Beside a robot arm's foot, a housing must present a stop button and an operator panel to people standing in front. Zero is the arm's upright axis at the top of its plate, x rearward, y to the left: the foot has a radius of 78 mm, a step in the deck begins at x = 165, the plate ends at y = 206, and its front corner is cut from (−5, 128) to (41, 206). The housing stands on a 10 mm plinth, with 2.9 mm tapping screws rising 7 mm above it at (151, 107), (15, 107) and (151, 155). The button needs a 22.3 mm hole and 45 mm behind the face, and stands 41 mm proud of it; the panel is 137 × 97 mm and 8 mm thick, with a 16 mm plug and two M4 threads 113 and 74 mm apart. The arm's shoulder passes over, 83 mm above the plate and out to 234 mm from the axis. It stands out sideways, square to the arm's reach, and stays forward of x = 62 until it points straight left itself, but the waist can turn further: 270° either way. Fifty a year.

The button's depth and the arm's sweep pull against each other: one asks for height at the rear, the other for a low front. So the roof is flat for 28 mm at the rear, 82 mm above the plate, and then falls forward at 18° to about 37 mm. That also tilts the controls toward the user.

The button sits near the top of the slope, where its contacts clear the plinth. The panel lies on the slope below the shoulder's path, as long as the shoulder turns no further back than straight left. Beyond that the shoulder strikes the button, whose head reaches about 118 mm above the plate, 35 mm into its path, and the panel's rear edge, at about 89 mm. So the arm's designer is asked to set a limit in the arm controller, before the robot runs, that stops the waist where the shoulder, not the arm's reach, points straight left. That is the waist's zero: it keeps its 270° by way of the front and gives up the 270° toward the rear. The shoulder then stops 20 mm short of the button's head. The roof has a 22.5 mm hole for the button, another for the panel's plug, and two of 4.5 mm for M4 screws from inside.

The five-sided outline runs from x = −8 to 160 and follows the plate's cut corner. Printing in tough resin gives this open-bottomed shell its 3 mm walls and inner bosses without a mould. Three bosses, 14 mm square, have 2.4 mm pilot holes, so no screw shows. It is sanded and painted.

The part in FreeCAD (millimetres):

```python
"""Left console. The origin is the robot's, not the brief's: x here is the brief's x less 260, y has the opposite sign, and the top of the arm's plate is at z = 935."""

import math
import FreeCAD as App
import Part
from FreeCAD import Vector

HALF = 210
STOP_HOLE = 22.3
CONSOLE = [(-100, 98), (-100, HALF), (-205, HALF), (-268, 130), (-268, 98)]
CONSOLE_LOW, CONSOLE_TOP, CONSOLE_RIDGE, CONSOLE_SLOPE, CONSOLE_WALL = 945, 1017, -128, 18, 3
CONSOLE_SCREWS = [(-109, 107), (-245, 107), (-109, 155)]
CLEAR = {2.5: 2.9, 3: 3.4, 4: 4.5, 5: 5.5, 6: 6.6, 8: 9, 10: 11}
Y = Vector(0, 1, 0)
Z = Vector(0, 0, 1)


def prism(points, along):
    """A closed polygon of 3D points, extruded."""
    return Part.Face(Part.makePolygon(points + points[:1])).extrude(along)


def round_upright(shape, r):
    """Fillets the vertical edges of a prism."""
    return shape.makeFillet(r, [e for e in shape.Edges if e.BoundBox.ZLength > 1])


def inset(points, t):
    """A polygon that runs anticlockwise, drawn t further in."""
    out = []
    for a, p, b in zip(points[-1:] + points[:-1], points, points[1:] + points[:1]):
        u = Vector(p[0] - a[0], p[1] - a[1], 0).normalize()
        v = Vector(b[0] - p[0], b[1] - p[1], 0).normalize()
        k = t / (1 + u.dot(v))
        out.append((p[0] - (u.y + v.y) * k, p[1] + (u.x + v.x) * k))
    return out


SLOPE = App.Placement(Vector(CONSOLE_RIDGE, -154, CONSOLE_TOP), App.Rotation(Y, -CONSOLE_SLOPE))
CONSOLE_STOP, OPERATOR_SCREWS, OPERATOR_PLUG = (-22, 24), [(-12, -38), (-125, 36)], (-68, 18)


def roof(t):
    """The space below the roof, lowered by t."""
    top = CONSOLE_TOP - t
    end = CONSOLE_RIDGE - 200
    low = top - 200 * math.tan(math.radians(CONSOLE_SLOPE))
    points = [(0, 0), (0, top), (CONSOLE_RIDGE, top), (end, low), (end, 0)]
    return prism([Vector(x, 0, z) for x, z in points], Y * 300)


def make_right_console():
    height = Z * (CONSOLE_TOP - CONSOLE_LOW)

    room = prism([Vector(x, y, CONSOLE_LOW) for x, y in inset(CONSOLE, CONSOLE_WALL)], height)
    room = room.common(roof(CONSOLE_WALL / math.cos(math.radians(CONSOLE_SLOPE))))
    for x, y in CONSOLE_SCREWS:
        post = Part.makeBox(14, 14, 14, Vector(x - 7, y - 7, CONSOLE_LOW))
        room = room.cut(round_upright(post, 2))

    part = round_upright(prism([Vector(x, y, CONSOLE_LOW) for x, y in CONSOLE], height), 3)
    part = part.common(roof(0)).cut(room)
    for x, y in CONSOLE_SCREWS:
        part = part.cut(Part.makeCylinder(2.4 / 2, 10, Vector(x, y, CONSOLE_LOW), Z))
    return part.removeSplitter()


part = make_right_console().mirror(Vector(0, 0, 0), Y)
holes = [(STOP_HOLE + 0.2, CONSOLE_STOP), (STOP_HOLE + 0.2, OPERATOR_PLUG)]
holes += [(CLEAR[4], at) for at in OPERATOR_SCREWS]
for d, (x, y) in holes:
    start = SLOPE.multVec(Vector(x, y, -5))
    part = part.cut(Part.makeCylinder(d / 2, 8, start, SLOPE.Rotation.multVec(Z)))

result = part.removeSplitter()
Part.show(result)
```
